- This is the long member on each side of a floor-standing medical machine's base. It ties the cross plates together and carries a lift column.
- Datum: axis of the front levelling foot; y runs to the rear.
- Feet at y = 0, 859 and 1,885; their M10 stems rise 14 mm past the member's underside.
- Cross plates lie underneath at y = −36 to 40, 168 to 238, 812 to 882, 1,357 to 1,733 and 1,845 to 1,921; the first and last widen towards the machine's middle.
- A column tube, 50 × 150 mm, stands on top, centred at y = 1,460.
- Cover posts, 16 mm, stand on top at y = 320, 893, 980 and 1,015. A deck joist, 20 × 40 mm, butts against the inner face at y = 995.
- Worst load at the column: 4 kN down, with a forward tilting moment of 1.8 kN m.
- Room: 71 mm high under the covers, 125 mm wide.
- Dry indoor use.
- 80 a year.

The member is a beam between the feet at 859 and 1,885 mm. The tilting moment acts as if the 4 kN stood 450 mm further forward, so the middle foot takes 3.4 kN. At the column that makes 3.4 × 0.60 = 2.04 kN m.

A 60 × 60 × 3 mm hollow section has a modulus of 11.7 cm³ and sees about 174 MPa, below the 235 of S235. It fits under the covers, and its flat faces suit the welds to the plates below and the column above.

I saw it to 1,950 mm, so that it runs at least 30 mm past the end feet. The only other work is three 15 mm holes in the lower wall. They give the 10 mm foot stems room to rise inside.

CAD program (build123d, mm):

```python
"""Side tube. The origin is on the tube's axis, 955 mm behind the front foot; y runs to the rear and z up."""

import math
from functools import cache
from build123d import *

SIDE_TUBE = 60
SIDE_Y = (-985, 965)
FRONT_PLATE_Y, REAR_PLATE_Y, TRACK_BAR_Y, FOOT_OFF = -955, 930, (-762, -118), 22


def rim(corners, inset=0.0):
    """The outline through corners (u, v, radius), each side moved inward by inset (one number, or one for each side)."""
    n = len(corners)
    insets = inset if isinstance(inset, list) else [inset] * n
    points = [Vector(c[0], c[1]) for c in corners]
    ways = [(points[(k + 1) % n] - points[k]).normalized() for k in range(n)]
    arcs = []
    for k, corner in enumerate(corners):
        a, b = ways[k - 1], ways[k]
        turn = math.atan2(a.cross(b).Z, a.dot(b))
        at = points[k] + (b * insets[k - 1] - a * insets[k]) / math.sin(turn)
        r = corner[2] if len(corner) > 2 else 0
        if r and not isinstance(inset, list):
            r = max(r - math.copysign(1, turn) * inset, 0.5)
        run = r * math.tan(abs(turn) / 2)
        arcs.append((at - a * run, at + (b - a).normalized() * r * (1 / math.cos(turn / 2) - 1), at + b * run, r))
    edges = []
    for k, (start, middle, end, r) in enumerate(arcs):
        if r:
            edges.append(Edge.make_three_point_arc(start, middle, end))
        line = arcs[(k + 1) % n][0] - end
        if line.dot(ways[k]) < -1e-6:
            raise ValueError(f"the radii at {corners[k]} leave no straight side")
        if line.length > 1e-6:
            edges.append(Edge.make_line(end, end + line))
    return Wire(edges)


def outline(corners, inset=0.0):
    return Face(rim(corners, inset))


def oblong(u0, u1, v0, v1, r=0):
    return [(u0, v0, r), (u1, v0, r), (u1, v1, r), (u0, v1, r)]


def at_y(y):
    """The plane y, with u = x and v = z; it faces -y."""
    return Plane((0, y, 0), (1, 0, 0), (0, -1, 0))


FAR = 3000
DOWN = (Align.CENTER, Align.CENTER, Align.MAX)


def holes(plane, points, d, depth=None):
    """Holes right through, or blind below the plane."""
    with Locations(*[plane.offset(0 if depth else FAR / 2).location * Pos(*p) for p in points]):
        Cylinder(d / 2, depth or FAR, align=DOWN, mode=Mode.SUBTRACT)


def tube_section(w, h, wall, r):
    return outline(oblong(-w / 2, w / 2, -h / 2, h / 2, r)) - outline(oblong(-w / 2, w / 2, -h / 2, h / 2, r), wall)


def facing(origin, z, x):
    return Plane(origin, x, z)


@cache
def make_side_tube():
    with BuildPart() as part:
        extrude(at_y(SIDE_Y[1]) * tube_section(SIDE_TUBE, SIDE_TUBE, 3, 6), amount=SIDE_Y[1] - SIDE_Y[0])
        holes(facing((0, 0, -SIDE_TUBE / 2), (0, 0, -1), (-1, 0, 0)), [(0, y) for y in (FRONT_PLATE_Y, TRACK_BAR_Y[1] + FOOT_OFF, REAR_PLATE_Y)], 15, 5)  # room for the feet's stems
    return part.part


result = make_side_tube()
```
